Behind a gantry's beam runs a track on which a cable chain 125 mm wide is laid down and picked up as the machine travels. This part is one end section of that track, and 200 are needed a year. It rests on two brackets; from the section's middle, their M5 threads lie 580 mm to either side and 72 mm either side of the centre line. The next section begins 700 mm from the middle. Chain and cables weigh up to 40 N per metre. The surroundings are oily mist, and the chain must not wander off sideways.

A flat 2 mm sheet would sag about 39 mm between brackets 1,160 mm apart under 40 N/m. Folding up both edges to 55 mm raises the stiffness over a thousandfold and brings the sag to a few hundredths, and the same walls keep the chain in. So the part is one laser-cut DC01 blank with two folds of 2 mm inside radius, painted against the mist.

Outside it is 172 mm wide, which leaves 168 mm inside and 21.5 mm on each side of a centred chain.

The length is 1,399 mm. That leaves half a millimetre to the joint at 700 mm, so neighbouring sections never fight for room. Four holes of 6.6 mm for M5 screws give 0.8 mm of play all round for brackets that are slightly out of place.

CAD program (CadQuery, mm):

```python
"""End tray."""

import cadquery as cq


def row(count, pitch, middle=0):
    return [middle + (k - (count - 1) / 2) * pitch for k in range(count)]


def grid(xs, ys):
    return [(x, y) for x in xs for y in ys]


CLEAR = {4: 4.5, 5: 5.5, 6: 6.6, 8: 9, 12: 14}
TRAY_T = 2
TRAY_R = 2
X_TRAY_L = 1399
X_TRAY_W = 172
X_TRAY_H = 55
X_TRAY_SCREWS = row(2, 144)
END_TRAY_BRACKETS = row(2, 1160)


def channel(length, width, height, r):
    """Block standing on the XY plane, with its two long bottom edges rounded."""
    return (
        cq.Workplane("XY")
        .box(length, width, height, centered=(True, True, False))
        .edges("|X and <Z")
        .fillet(r)
    )


END_TRAY_HOLES = grid(END_TRAY_BRACKETS, X_TRAY_SCREWS)
length = X_TRAY_L
width = X_TRAY_W
height = X_TRAY_H
holes = END_TRAY_HOLES

inside = channel(length, width - 2 * TRAY_T, height - TRAY_T, TRAY_R).translate((0, 0, TRAY_T))

result = (
    channel(length, width, height, TRAY_R + TRAY_T)
    .cut(inside)
    .copyWorkplane(cq.Workplane("XY", origin=(0, 0, TRAY_T)))
    .pushPoints(holes)
    .hole(CLEAR[6], TRAY_T)
)
```
